Twenty a year, two for each cam drive. Each closes one end of an oil-filled housing, and holds the outer race of the camshaft's bearing and the shaft seal.

Measure from the housing's outer face. The bore there is 80 mm, with six M6 threads on a 100 mm circle. The tapered roller bearing (35 x 62 x 18 mm) begins 29 mm inside the face, and its outer race pushes outwards with up to 6 kN. Bearing play is set by shims of about 0.5 mm under the cover. The shaft is 32 mm where it leaves, and takes a lip seal of 32 x 52 x 7 mm. Outside, a gearbox arm passes 16 mm from the face. Oil stands above the bore's lower edge.

Race and seal must run true to the housing, so spigot, race seat and seal seat are turned in one chucking from C45.

The spigot is 79.96 mm and 29.5 mm long: 29 mm to the bearing plus the shim. Its race seat is 61.96 mm, a press fit, and 18 mm deep. The shoulder behind takes the 6 kN and passes it to six M6 screws, 1 kN each. Beyond it lies the 52 mm seal seat, then a 36 mm bore that clears the shaft.

A groove in the spigot holds a 75 x 3 mm O-ring, since shims alone don't seal oil. The flange is 120 mm across and 12 mm thick. With the shim it ends 12.5 mm from the housing, 3.5 mm short of the arm, so the screw heads are sunk 6.5 mm. The cover is blackened.

The model, in build123d:

```python
"""Bearing cover. z = 0 is the flange's underside, a shim of 0.5 outside the housing's face; the spigot points to -z.

SEAT_X (the housing's face) and CONE_X (where the bearing begins) are measured along the shaft from the middle of the cam.
"""

import math
from build123d import *

UNDER = (Align.CENTER, Align.CENTER, Align.MAX)
CLEAR = {3: 3.4, 4: 4.5, 5: 5.5, 6: 6.6, 8: 9, 10: 11, 12: 13.5}
COUNTERBORE = {5: (10, 5.5), 6: (11, 6.5), 8: (14, 8.5), 10: (18, 10.5)}
LEAD_IN = 1


def polar(radius, angle):
    return (radius * math.cos(math.radians(angle)), radius * math.sin(math.radians(angle)))


def bolt_circle(diameter, count, start=0):
    return [polar(diameter / 2, start + 360 * k / count) for k in range(count)]


SHIM_T = 0.5
SEAT_X = 150
TAPER, SHAFT_SEAL = (35, 62, 18), (32, 52, 7)  # the cones pass clear over the seals' tracks
CUP_SEAT_D = 61.96
CONE_X = 121
CAP_D, CAP_T, CAP_SPIGOT_D, CAP_BORE, CAP_SCREWS = 120, 12, 80, 36, bolt_circle(100, 6)
CAP_SPIGOT_L = SEAT_X + SHIM_T - CONE_X
CAP_GROOVE, CAP_SEAL_Z = (75.2, 4, -10), 2  # for an O-ring 75 x 3: diameter, width, middle
CAP_PROFILE = [(CUP_SEAT_D / 2, -CAP_SPIGOT_L, LEAD_IN), (CAP_SPIGOT_D / 2 - 0.02, -CAP_SPIGOT_L, LEAD_IN), (CAP_SPIGOT_D / 2 - 0.02, 0),
               (CAP_D / 2, 0, 0.5), (CAP_D / 2, CAP_T, LEAD_IN), (CAP_BORE / 2, CAP_T, 0.5), (CAP_BORE / 2, CAP_SEAL_Z),
               (SHAFT_SEAL[1] / 2, CAP_SEAL_Z), (SHAFT_SEAL[1] / 2, TAPER[2] - CAP_SPIGOT_L, 0.5), (CUP_SEAT_D / 2, TAPER[2] - CAP_SPIGOT_L)]


def hole(d, depth):
    Cylinder(d / 2, depth, align=UNDER, mode=Mode.SUBTRACT)


def counterbored(d, depth):
    hole(CLEAR[d], depth)
    hole(*COUNTERBORE[d])


def eased(points):
    """An outline in which each corner (a, b, size) is chamfered."""
    out = []
    for before, point, after in zip(points[-1:] + points, points, points[1:] + points[:1]):
        if len(point) == 2:
            out.append(point)
            continue
        corner = Vector(point[:2])
        out += [tuple(corner + (Vector(other[:2]) - corner).normalized() * point[2])[:2] for other in (before, after)]
    return out


def outline(points, plane=Plane.XZ):
    with BuildSketch(plane) as sketch:
        with BuildLine():
            Polyline(*eased(points), close=True)
        make_face()
    return sketch.sketch


groove_d, groove_w, groove_z = CAP_GROOVE
with BuildPart() as part:
    revolve(outline(CAP_PROFILE), Axis.Z)
    with BuildSketch(Plane.XZ):
        with Locations((groove_d / 2, groove_z)):
            Rectangle(10, groove_w, align=(Align.MIN, Align.CENTER))
    revolve(axis=Axis.Z, mode=Mode.SUBTRACT)
    with Locations((0, 0, CAP_T)), Locations(*CAP_SCREWS):
        counterbored(6, CAP_T)

result = part.part
```
